- Emergency stop bar on top of a robotic mower, struck anywhere with a palm; travel 4 mm.
- Datum: lawn under the drive axle; x left, y rear, z up, mm.
- Deck below: top at z 250, 3 thick. Two guide tubes at (±54, 51), bore 9, up to z 265.5, with lip seals for 8 mm stems in the deck.
- Return springs round the tubes: 15.2 outside, from z 252.5 to 270 at rest, about 4.5 N each.
- Two magnets, 6 x 3, at (±28, 51), lower faces at z 255, each for its own sensor.
- A lid ends just ahead, at y 27, its top at z 281.
- Room: x ±80, y 28.2 to 76. Ahead, the lid's lower rear corners swing out to y 28.1 as it opens; behind, two rain electrodes stand on the deck at (±9, 80), with seals 7.5 across.
- Sun, rain. 8,000 a year.

Jamming is the danger, since nobody hits a stop bar in its middle. A push on the front or rear edge acts about 22 mm from the stems. In a guide 15.5 mm long it sticks only if friction exceeds 15.5 / (2 x 22) = 0.35, a thin margin to be tested with dust. The stems are 7.9 mm at the foot in 9 mm bores, so the bar can also rock when one end goes down first.

The bar is a hollow ASA moulding with 2.4 mm walls, 134 mm wide, and its ridge stands about 9 mm above the lid's surface for the palm to find. Its foot is at z 254, so it lands on the deck after 4 mm.

Crossed ribs on the stems end at z 270 and seat the springs. The stems are cored for a screw whose washer, under the deck, holds the bar in. Two posts hold the magnets. All of this points down, so it lies in the core.

CAD program (build123d, mm):

```python
"""Stop button."""

import math
from functools import cache
from build123d import *

WALL = 3
BIG_PILOT = 3.3
DRAFT, PIN_DRAFT, PIN_SEAT = 1, 0.6, 9.5  # a core pin is straight for the length of its seat
MAGNET_SEAT = 6.2  # glued
FAR = 400
CONSOLE_Z = 275
LID_TILT = 3
CONSOLE_WALL = 2.4
BUTTON_HALF = 66
LID_FRONT = -95
LID_REAR = 28
BUTTON_RIDGE = [(0, 2), (8, 2.5), (14, 9), (35, 9.5), (44, 3)]  # from its front edge, height
STEM_AT = (54, 51)
BUTTON_STEM = 8
BUTTON_TRAVEL = 4
BUTTON_SEAT = 270
BUTTON_MAGNET = (28, 51)
PLINTH_TOP = 250


def slope(degrees):
    return math.tan(math.radians(degrees))


def pair(places):
    return [(side * p[0], *p[1:]) for p in places for side in (1, -1)]


def ways(points, k):
    """The directions in which a line of points arrives at and leaves its point k."""
    return [(Vector(points[i + 1]) - Vector(points[i])).normalized() for i in (k - 1, k) if 0 <= i < len(points) - 1]


def beside(points, by):
    """A line of points in a plane, moved to its left."""
    moved = []
    for k, p in enumerate(points):
        normals = [Vector(-w.Y, w.X) for w in ways(points, k)]
        n = sum(normals, Vector())
        moved.append(tuple(Vector(p) + n * (by / n.dot(normals[0])))[:2])
    return moved


def corner(a, b, c, radius, count=4):
    """Points on the arc that rounds the corner b."""
    a, b, c = Vector(a), Vector(b), Vector(c)
    u, v = (a - b).normalized(), (c - b).normalized()
    half = math.acos(u.dot(v)) / 2
    centre = b + (u + v).normalized() * (radius / math.sin(half))
    first, last = (b + w * (radius / math.tan(half)) - centre for w in (u, v))
    turn = math.pi - 2 * half
    return [centre + (first * math.sin(turn * (1 - t)) + last * math.sin(turn * t)) / math.sin(turn) for t in (k / (count - 1) for k in range(count))]


def loop(*parts):
    """A closed wire of curves and points, with straight lines between them."""
    ends = [(p @ 0, p @ 1) if isinstance(p, Edge) else (Vector(p),) * 2 for p in parts]
    edges = []
    for k, p in enumerate(parts):
        a, b = ends[k][1], ends[(k + 1) % len(parts)][0]
        edges += [p] * isinstance(p, Edge) + ([Edge.make_line(a, b)] if (a - b).length > 1e-6 else [])
    return Wire(edges)


def rounded(points, radii):
    """A closed wire through corners, each with its radius."""
    radii = radii if isinstance(radii, (list, tuple)) else [radii] * len(points)
    return loop(*(Edge.make_three_point_arc(*corner(points[k - 1], p, points[(k + 1) % len(points)], r, 3)) if r else p for k, (p, r) in enumerate(zip(points, radii))))


def grown(points, by):
    """The corners of an anticlockwise outline, moved outward."""
    return beside([points[-1], *points, points[0]], -by)[1:-1]


def across(outline, x0=-FAR, x1=FAR):
    """A side outline (y, z) drawn out along x."""
    return Solid.extrude(Face(Plane.YZ.offset(x0) * outline), (x1 - x0, 0, 0))


def lengthwise(outline, y0, y1):
    """A front outline (x, z) drawn out along y."""
    return Solid.extrude(Face(Plane.XZ.offset(-y0) * outline), (0, y1 - y0, 0))


def drafted(points, radii, z0, z1, by=0.0, draft=DRAFT):
    """A rounded outline that stands on z0, grown by "by", and narrows toward z1."""
    radii = radii if isinstance(radii, (list, tuple)) else [radii] * len(points)
    turns = [math.copysign(1, (Vector(p) - Vector(points[k - 1])).cross(Vector(points[(k + 1) % len(points)]) - Vector(p)).Z) for k, p in enumerate(points)]
    levels = ((z0, by), (z1, by - abs(z1 - z0) * slope(draft)))
    return Solid.make_loft([Pos(0, 0, z) * rounded(grown(points, g), [r and max(r + g * t, 0.3) for r, t in zip(radii, turns)]) for z, g in levels], True)


def block(x0, x1, y0, y1, z0, z1):
    return Solid.make_box(abs(x1 - x0), abs(y1 - y0), abs(z1 - z0), Plane((min(x0, x1), min(y0, y1), min(z0, z1))))


def peg(a, b, d, draft=0.0):
    """A round pin from a to b, d across at b; with draft it is thicker at its root a."""
    a, b = Vector(a), Vector(b)
    plane, length = Plane(a, z_dir=b - a), (b - a).length
    return Solid.make_cone(d / 2 + length * slope(draft), d / 2, length, plane) if draft else Solid.make_cylinder(d / 2, length, plane)


def turned(profile, radii=0):
    """A profile (r, z) revolved about z."""
    return Solid.revolve(Face(Plane.XZ * rounded(profile, radii)), 360, Axis.Z)


def cut(*shapes):
    add(list(shapes), mode=Mode.SUBTRACT)


def keep(shape):
    add(shape, mode=Mode.INTERSECT)


def common(a, b):
    return Compound((a & b).solids())


def pilot(mouth, way, d, depth, seat=PIN_SEAT, draft=PIN_DRAFT):
    """A cored hole with a lead-in at its mouth."""
    wall = [(d / 2, seat), (d / 2 - (depth - seat) * slope(draft), depth)] if depth > seat + 1 else [(d / 2, depth)]
    return Plane(mouth, z_dir=way).location * turned([(0, -0.5), (d / 2 + 0.9, -0.5), (d / 2, 0.4), *wall, (0, depth)])


def rib(a, b, z0, z1, thickness, draft=PIN_DRAFT):
    """A rib from a to b in plan, rooted at z0."""
    return drafted(beside([a, b], -thickness / 2) + beside([a, b], thickness / 2)[::-1], 0, z0, z1, 0, draft)


UP = (0, 0, 1)


def console_top(tilt):
    return Pos(0, LID_FRONT, CONSOLE_Z) * Rot(tilt, 0, 0) * Pos(0, -LID_FRONT, 0)


def magnet_post(x, y, z, form):
    """A cored post that hangs from a shell, with a magnet's seat at its foot."""
    add(common(peg((x, y, 295), (x, y, z), 9, 0.6), form(CONSOLE_WALL / 2)))
    cut(pilot((x, y, z), UP, MAGNET_SEAT, 3), common(peg((x, y, z), (x, y, 295), 4.4, PIN_DRAFT), form(CONSOLE_WALL - 0.4)))


@cache
def button_form(inset):
    front, ridge, half = LID_REAR - 0.5, BUTTON_RIDGE, BUTTON_HALF
    side = [(front - 2.6, -40), *((front + y, z) for y, z in ridge), (front + ridge[-1][0] + 0.5, -40)]
    section = beside([(-half - 1.5, -40), (-half, -5), (-half + 28, 16), (half - 28, 16), (half, -5), (half + 1.5, -40)], -inset)
    profile = rounded(beside(side, -inset), [0, *(3.2 - inset,) * len(ridge), 0])
    return Pos(0, 1.6, 0) * console_top(LID_TILT) * common(across(profile), lengthwise(rounded(section, [0, 5 - inset, 0, 0, 5 - inset, 0]), 0, 100))


BUTTON_FOOT, STEM_FOOT, BUTTON_MAGNET_Z = PLINTH_TOP + BUTTON_TRAVEL, PLINTH_TOP - WALL, PLINTH_TOP + BUTTON_TRAVEL + 1


@cache
def make_stop_button():
    with BuildPart() as button:
        add(button_form(0))
        cut(button_form(CONSOLE_WALL))
        keep(block(-99, 99, 0, 100, BUTTON_FOOT, 300))
        for x, y in pair([STEM_AT]):  # stems, with ribs that seat the springs
            add(common(peg((x, y, 295), (x, y, STEM_FOOT), BUTTON_STEM - 0.1, PIN_DRAFT), button_form(CONSOLE_WALL / 2)))
            add([common(rib((x - dx, y - dy), (x + dx, y + dy), 295, BUTTON_SEAT, 1.9), button_form(CONSOLE_WALL / 2)) for dx, dy in ((7.9, 0), (0, 7.9))])
            cut(pilot((x, y, STEM_FOOT), UP, BIG_PILOT, 35))
        for x, y in pair([BUTTON_MAGNET]):
            magnet_post(x, y, BUTTON_MAGNET_Z, button_form)
    return button.part


result = make_stop_button()
```
